- Job: hang a manipulator's tool column from the spindle it turns with.
- Datum: the turning axis, on top of the column's head plate.
- From above comes a 50 mm spindle. Its end lies 33 mm above the plate, and its 60 mm shoulder sits at 103 mm. Two 10 mm cross pins, 65 mm long, pass through it at 48 and 83 mm, in line with the arm.
- Below is the head plate, 15 mm thick, with a 50 mm hole.
- Around it, a brake body starts 39 mm from the axis, and a brake disc's underside lies at 107 mm.
- Loads: 1.1 kN m of bending, 1.3 kN hanging, 91 N m of braking torque.
- The spindle must come out for service.
- Quantity: 30 a year.

The spindle and the plate's hole share one axis, so the neck is turned and bored from S355, which also welds well to the head plate.

The outside is 66 mm, which leaves 6 mm to the brake and an 8 mm wall round the spindle. The pin holes lie in the plane of bending. With them deducted, the section modulus is 14.8 cm³, so 1.1 kN m gives 74 MPa.

The 50 mm bore is 75 mm deep. It holds 70 mm of spindle, which takes the bending, and ends 5 mm below the spindle so that the shoulder seats first. The pins carry the weight and the torque: 91 N m across 50 mm is 1.8 kN per side, even on one pin. At 65 mm long they end inside the 66 mm neck.

A 20 mm hole through the bottom lets air out as the spindle goes in. A 49.7 mm spigot, 10 mm long, centres the neck in the plate and leaves a 5 mm recess beneath for weld.

The model, in build123d:

```python
"""Column neck."""

import math
from build123d import *

TAPER_BORE = 50
CROSS_PIN_D, CROSS_PIN_Z = 10, (-177, -212)
COLUMN_DROP = 260
NECK_D, NECK_H, NECK_SPIGOT, NECK_BORE_DEPTH = 66, 103, 50, 75
DRILL_POINT = 118
Y = Vector(0, 1, 0)
DOWN = (Align.CENTER, Align.CENTER, Align.MAX)


def outline(points):
    """A sketch through corners (u, v), or (u, v, radius) where one is rounded."""
    ends, edges = [], []
    for before, corner, after in zip([points[-1], *points], points, [*points[1:], points[0]]):
        p = Vector(*corner[:2])
        a, b = (Vector(*before[:2]) - p).normalized(), (Vector(*after[:2]) - p).normalized()
        radius, half = (corner[2] if len(corner) > 2 else 0), math.radians(a.get_angle(b)) / 2
        ends.append((p + a * radius / math.tan(half), p + b * radius / math.tan(half)))
        if radius:
            edges.append(Edge.make_three_point_arc(ends[-1][0], p + (a + b).normalized() * (radius / math.sin(half) - radius), ends[-1][1]))
    edges += [Edge.make_line(a[1], b[0]) for a, b in zip(ends, [*ends[1:], ends[0]]) if (a[1] - b[0]).length > 1e-6]
    return Face(Wire.combine(edges)[0])


def turned(outside, inside=()):
    """Revolves a profile about z; both contours are (diameter, z), rising."""
    inside = inside or [(0, outside[0][1]), (0, outside[-1][1])]
    revolve(Plane.XZ * outline([(d / 2, z) for d, z in [*outside, *reversed(inside)]]), Axis.Z)


def sleeve(d, z0, z1, edge=0.5):
    """The contour of a plain diameter with both edges broken; a negative edge suits a bore."""
    return [(d - 2 * edge, z0), (d, z0 + abs(edge)), (d, z1 - abs(edge)), (d - 2 * edge, z1)]


def aim(point, way):
    """A place at a point, with -z along way."""
    return Plane(point, z_dir=-Vector(way)).location


def stub(points, way, d, length, mode=Mode.ADD):
    with Locations(*[aim(p, way) for p in points]):
        Cylinder(d / 2, length, align=DOWN, mode=mode)


def drill(points, way, d, depth, blind=False):
    stub(points, way, d, depth, Mode.SUBTRACT)
    if blind:
        with Locations(*[aim(Vector(p) + way * depth, way) for p in points]):
            Cone(0, d / 2, d / 2 / math.tan(math.radians(DRILL_POINT / 2)), align=DOWN, mode=Mode.SUBTRACT)


NECK = ([(NECK_SPIGOT - 2.3, -10), (NECK_SPIGOT - 0.3, -9), (NECK_SPIGOT - 0.3, 0), *sleeve(NECK_D, 0, NECK_H)],
        [(20, -10), (20, NECK_H - NECK_BORE_DEPTH), (TAPER_BORE, NECK_H - NECK_BORE_DEPTH), *sleeve(TAPER_BORE, 0, NECK_H, -1)[2:]])

with BuildPart() as neck:
    turned(*NECK)
    drill([(0, -NECK_D / 2, COLUMN_DROP + z) for z in CROSS_PIN_Z], Y, CROSS_PIN_D, NECK_D)

result = neck.part
```
